This is the face that touches and arcs in a vacuum interrupter: two per bottle, 12,000 a year.

It sits on the rim of a copper cup, 80 mm outside and 60 mm in the bore; take that rim as datum. The cup's wall is a coil of six fingers, with slot mouths every 60°. Inside it a steel post, 35.9 mm across, ends 1.6 mm below the rim and must support the plate's back through a 0.1 mm joint.

The plates meet face to face with 3,100 N and part by 20 mm. They break 31.5 kA in vacuum, with the arc kept diffuse by the coils' axial field, which the plate must not weaken. Across the open gap stand impulses of 185 kV. Both plates together may lose 3 mm to wear. A shield of 109 mm bore surrounds them. Assembly heat is about 800 °C.

An arcing face must conduct, resist welding and erode slowly, so I use copper-chromium. The two metals hardly mix when molten, so the blank is pressed and sintered from powder, then turned all over.

The plate is 80 mm across, to match the cup, and 6 mm thick. Even if all 3 mm of wear fell on one plate, half of it would remain. The front edge is rounded to 4 mm, because the field across the gap peaks there.

A spigot 59.9 mm across and 1.5 mm deep centres the plate in the cup and reaches down to the post.

An unbroken disc would carry eddy currents that oppose the coils' field. Six slits, 4 mm wide, cut it from 19 mm off the axis out to the rim, one for each slot of the cup. The middle, 38 mm across, stays whole over the post.

The model, in build123d:

```python
"""Contact plate."""

from build123d import *

BRAZE_GAP = 0.1  # room for the filler
CUP_D = 80
CUP_BORE = 60
SLOTS = 6
PLATE_T, PLATE_R, PLATE_SPIGOT = 6, 4, 1.5
SLIT_W = 4
SLIT_ROOT = 19
UP = (Align.CENTER, Align.CENTER, Align.MIN)
DOWN = (Align.CENTER, Align.CENTER, Align.MAX)
OUTWARD = (Align.MIN, Align.CENTER)


def circles(piece, diameter):
    """The round edges of one diameter, lowest first."""
    return piece.edges().filter_by(GeomType.CIRCLE).filter_by(lambda e: abs(2 * e.radius - diameter) < 0.01).sort_by(Axis.Z)


with BuildPart() as plate:
    Cylinder(CUP_D / 2, PLATE_T, align=UP)
    fillet(circles(plate, CUP_D)[-1], PLATE_R)
    Cylinder((CUP_BORE - BRAZE_GAP) / 2, PLATE_SPIGOT, align=DOWN)
    with BuildSketch():  # slits against eddy currents
        with PolarLocations(SLIT_ROOT, SLOTS):
            SlotOverall(CUP_D / 2, SLIT_W, align=OUTWARD)
    extrude(amount=PLATE_T, both=True, mode=Mode.SUBTRACT)

result = plate.part
```
